Five a year are needed of the front cover for a soft robot hand's palm, 82 mm wide with a 57 mm wrist, used wet at up to 70 °C. Measured from the middle of the top front edge, the housing's seat and four soft finger roots (15 wide, 8.5 long, at ±10.5 and ±31.5) lie 3 mm back; each root has a flange 13 wide, 2 high and 0.8 proud at its lower end, and below it a 6 mm plug neck in an open 6.4 mm notch, 8.5 to 15.5 down, its front 4 mm back. Five hose elbows, also 4 mm back, at 75 down (0, ±16) and 89 down (±8), are pushed forward by hand when syringes are connected. M2 screws stand 12 down (0, ±37.5) and 92.5 down (±24), the lower pair beside a 38 mm wide opening; the housing's own face begins 96.7 down. On the thumb's side, at -34.8 and 46.7 down, the 4 mm head of the thumb socket's screw reaches to 2.4 mm back. Three 5 mm posts of the housing end 2.2 mm back, at 39 down (0) and 57 down (±26). The plugs' collars, 11 wide, lie 3.2 mm back, 15.7 to 18.2 down. Between the fingers, at 0 and ±21, the housing has slots 2 wide and 8.5 deep from the top edge, which go on through the cover.

The cover has to hold the roots, plugs and elbows in as well as close the palm, so its inner side does most of the work. A 2 mm plate carries a 1 mm land that seats on the housing and on the roots. Reliefs 13.4 × 2.4 mm in the land let the root flanges in, and a round one of 4.8 mm clears the head of the thumb socket's screw.

Beyond the land stand pilots 0.8 mm high. Four, 6 mm wide, close the notches and stop 0.2 mm short of the plug necks. Five round pads of 6 mm stop 0.2 mm short of the elbows, so a syringe's push goes into the cover. One pilot, 37.6 mm wide, enters the wrist's opening and sets the cover sideways. All have 0.4 mm lead-in chamfers.

It is printed in a resin that bears 80 °C, with its face on the platform and the land upward. The screw holes are 2.4 mm; four further ones stay empty.

CAD program (CadQuery, mm):

```python
"""Palm cover. x = 0 is its front face, and x points out of it; y = 0 is its middle, with the thumb at -y; z points up, and the top edge is at z = 117."""

import cadquery as cq

FIT = 0.2  # play on each side between printed pieces
LEAD = 0.4  # lead-in chamfers
PALM_W = 82
PALM_R = 12
PALM_TOP, PALM_LOW = 117, 37
WRIST_W = 57
COVER_T, COVER_LOW = 2, 20.5
SEAM, SEAM_DEEP = 1, 1.2  # the open line between cover and housing
SIDE_WALL = 2.5
PARTING = -COVER_T - SEAM
FINGER_PITCH, SLOT_W = 21, 2
FINGER_Y = [(k - 1.5) * FINGER_PITCH for k in range(4)]
SLOT_Y = [-FINGER_PITCH, 0, FINGER_PITCH]
BRIDGE_H = 7  # the bar under the roots, which takes the upper screws
THROAT_W, THROAT_TOP = 38, 29  # the room in the wrist, between its two screw posts
COVER_LAND, PILOT_H = 5, 0.8  # the cover's seat, and its pilots into the housing
HEAD_D = 4
CLEAR_D = 2.4
BOSS_D = 7
EDGE_Y, TOP_ROW_Z, LOW_ROW_Z = 37.5, 105, 46
WRIST_Y, WRIST_ROW_Z = 24, 24.5
SCREWED = [(-EDGE_Y, TOP_ROW_Z), (0, TOP_ROW_Z), (EDGE_Y, TOP_ROW_Z), (-WRIST_Y, WRIST_ROW_Z), (WRIST_Y, WRIST_ROW_Z)]
CORNER_HOLES = [(-EDGE_Y, LOW_ROW_Z), (EDGE_Y, LOW_ROW_Z)]
SPARE = [(-FINGER_PITCH, TOP_ROW_Z), (FINGER_PITCH, TOP_ROW_Z), *CORNER_HOLES]  # four holes stay empty
TENON_W = THROAT_W - 2 * FIT
PORT_PITCH, PORT_ROWS = 8, (42, 28)
PORT_AT = [((k - 2) * PORT_PITCH, PORT_ROWS[k % 2]) for k in range(5)]
LUER_BODY = 9
SEAT_W = WRIST_W - 2 * SIDE_WALL
SEAT_WALL = 2
PAD_D = 6
SEAT_TOP = PORT_ROWS[0] + LUER_BODY / 2 + SEAT_WALL
ROOT_L = 8.5
FLANGE_T = 2
FLANGE_FRONT_W = 13
NECK_D = 6
COLLAR_T = 2.5
LUG_AT = (-34.8, 70.3)
ROOT_END = PALM_TOP - ROOT_L
BRIDGE_LOW = ROOT_END - BRIDGE_H


def front(x):
    """A workplane parallel to the cover: across is y, up is z."""
    return cq.Workplane("YZ", origin=(x, 0, 0))


def bar(x, depth, width, low, high):
    """A centred bar from z = low to z = high, going back from x."""
    return front(x).center(0, (low + high) / 2).rect(width, high - low).extrude(-depth)


def palm_plate(x, depth, low, inset=0.0):
    """Palm and wrist, down to z = low."""
    palm = (
        bar(x, depth, PALM_W - 2 * inset, PALM_LOW + inset, PALM_TOP - inset)
        .edges("|X and <Z")
        .fillet(PALM_R - inset)
    )
    return palm.union(bar(x, depth, WRIST_W - 2 * inset, low, PALM_LOW + PALM_R))


def palm_room(x, depth, wall):
    """The hollow of the palm, less the bridge and the bosses of the corner holes."""
    return (
        palm_plate(x, depth, THROAT_TOP, wall)
        .cut(bar(x, depth, PALM_W, BRIDGE_LOW, PALM_TOP))
        .cut(front(x).pushPoints(CORNER_HOLES).circle(BOSS_D / 2).extrude(-depth))
    )


# The land that seats on the housing and bears on the roots, grooved for their flanges
land_w = PALM_W - 2 * SEAM_DEEP
land = (
    palm_plate(-COVER_T, SEAM, COVER_LOW, SEAM_DEEP)
    .union(bar(-COVER_T, SEAM, land_w, ROOT_END, PALM_TOP))
    .cut(palm_room(-COVER_T, SEAM, COVER_LAND))
    .union(bar(-COVER_T, SEAM, land_w, BRIDGE_LOW - COLLAR_T - FIT, BRIDGE_LOW))
    .union(bar(-COVER_T, SEAM, SEAT_W, COVER_LOW, SEAT_TOP))
    .cut(
        front(-COVER_T)
        .pushPoints([(y, ROOT_END + FLANGE_T / 2) for y in FINGER_Y])
        .rect(FLANGE_FRONT_W + 2 * FIT, FLANGE_T + 2 * FIT)
        .extrude(-SEAM)
    )
    .cut(front(-COVER_T).pushPoints([LUG_AT]).circle(HEAD_D / 2 + LEAD).extrude(-SEAM))
)

# Pilots: four close the plugs' notches, one enters the throat, and a pad backs each Luer elbow
pilots = (
    front(PARTING)
    .pushPoints([(y, BRIDGE_LOW + BRIDGE_H / 2) for y in FINGER_Y])
    .rect(NECK_D, BRIDGE_H - 2 * LEAD)
    .extrude(-PILOT_H)
    .union(front(PARTING).center(0, WRIST_ROW_Z).rect(TENON_W, BOSS_D - 2 * LEAD).extrude(-PILOT_H))
    .union(front(PARTING).pushPoints(PORT_AT).circle(PAD_D / 2).extrude(-PILOT_H))
)

cover = (
    palm_plate(0, COVER_T, COVER_LOW)
    .union(land)
    .union(pilots)
    .faces("<X")
    .edges()
    .chamfer(LEAD)
)

finger_slots = (
    front(0)
    .pushPoints([(y, PALM_TOP - ROOT_L / 2) for y in SLOT_Y])
    .rect(SLOT_W, ROOT_L)
    .extrude(PARTING)
)
screw_holes = front(0).pushPoints(SCREWED + SPARE).circle(CLEAR_D / 2).extrude(PARTING)

result = cover.cut(finger_slots).cut(screw_holes)
```
